Behind a microplate stacker's rear bulkhead sit its control board, two cam motors and the end of the carrier's path, and this cover keeps hands, spills and 70% ethanol off them. Taking x from the centreline, y from the housing's front face and z from the bench, the bulkhead lies from y 264 to 270, is 168 mm wide and reaches z 327, and has fixing points at x ±73, z 227 and 317, reached from the front. The board covers x ±66, z 185 to 295, and ends at y 277 before its plugs and cables; the motors reach x ±83, y 315 and z 168.5; the carrier comes back to y 328 below z 133. The housing and rear panel end below z 118, with a tail at y 330 whose corners turn in by 30° from y 312, and two 16 mm hole plugs go in the top at x -52 and -28, y 288. Yearly need: 500.

What lies behind the bulkhead is deep at the bottom and shallow at the top, and the cover follows it. Up to z 181 it reaches y 331, which leaves 0.5 mm behind the carrier. Above that it steps in to y 309, still 30 mm behind the board for plugs and cables. Bevels of about 30° on the lower corners carry on the line of the housing's tail.

Bevels and step together suit a moulding better than bent sheet. I use ABS with 2.5 mm walls and 1° of draft, drawn straight back, and paint it. The front is open for the bulkhead, which fits inside with about 0.4 mm to spare, and the bottom is open to the space under the spine.

Four hollow bosses reach forward to the bulkhead. At x ±73 they pass the board's edges with over 2 mm of room. The two plug holes lie across the draw, so they are drilled after moulding, which saves slides in the tool.

The part in CadQuery (millimetres):

```python
"""Rear cover."""

import cadquery as cq

TAIL_Y = 330
COVER_X = 87
COVER_Z = 118
REAR_TOP = 330
WALL = 2.5
DRAFT = 1
PLUG_D, PLUGS = 16, ((-52, 288), (-28, 288))
REAR_Y = 264
PLATE_T = 6
SIDES = (1, -1)
SCREWS = [(s * 73, z) for s in SIDES for z in (227, 317)]


def bosses(form):
    """Bosses for tapping screws, from the bulkhead to the cover's wall."""
    posts = cq.Workplane()
    for x, z in SCREWS:
        end = cq.Vector(x, REAR_Y + PLATE_T, z)
        axis = cq.Vector(0, 1, 0)
        post = cq.Solid.makeCone(4.2, 4.6, 45, end, axis)
        pilot = cq.Solid.makeCone(1.7, 1.3, 45, end, axis)
        posts = posts.add(cq.Workplane(obj=post).cut(cq.Workplane(obj=pilot)).intersect(form))
    return posts


def rear_form(inset=0):
    x, top, r = COVER_X - inset, REAR_TOP - inset, 4.5 - inset
    form = (
        cq.Workplane("XZ", origin=(0, REAR_Y, 0))
        .moveTo(-x, COVER_Z - 2 * inset)
        .lineTo(-x, top - r)
        .tangentArcPoint((r, r))
        .lineTo(x - r, top)
        .tangentArcPoint((r, -r))
        .lineTo(x, COVER_Z - 2 * inset)
        .close()
        .extrude(-(TAIL_Y + 1 - inset - REAR_Y), taper=DRAFT)
    )
    step = (
        cq.Workplane("YZ", origin=(-100, 0, 0))
        .polyline([(309 - inset, 340), (309 - inset, 181 - inset), (340, 179 - inset), (340, 340)])
        .close()
        .extrude(200)
        .edges(cq.NearestToPointSelector((0, 309 - inset, 181 - inset)))
        .fillet(1 + inset)
    )
    form = form.cut(step)
    for s in SIDES:
        corner = (
            cq.Workplane("XY")
            .polyline([(s * (90 - inset), 311 - inset / 2), (s * 90, 335), (s * (76 - inset), 335 - inset / 2)])
            .close()
            .extrude(200)
        )
        form = form.cut(corner)
    return form


hollow = rear_form(WALL)
cover = rear_form().cut(hollow)
for boss in bosses(hollow).vals():
    cover = cover.union(cq.Workplane(obj=boss))

plugs = cq.Workplane("XY", origin=(0, 0, REAR_TOP)).pushPoints(PLUGS).circle(PLUG_D / 2).extrude(-5)

result = cover.cut(plugs)
```
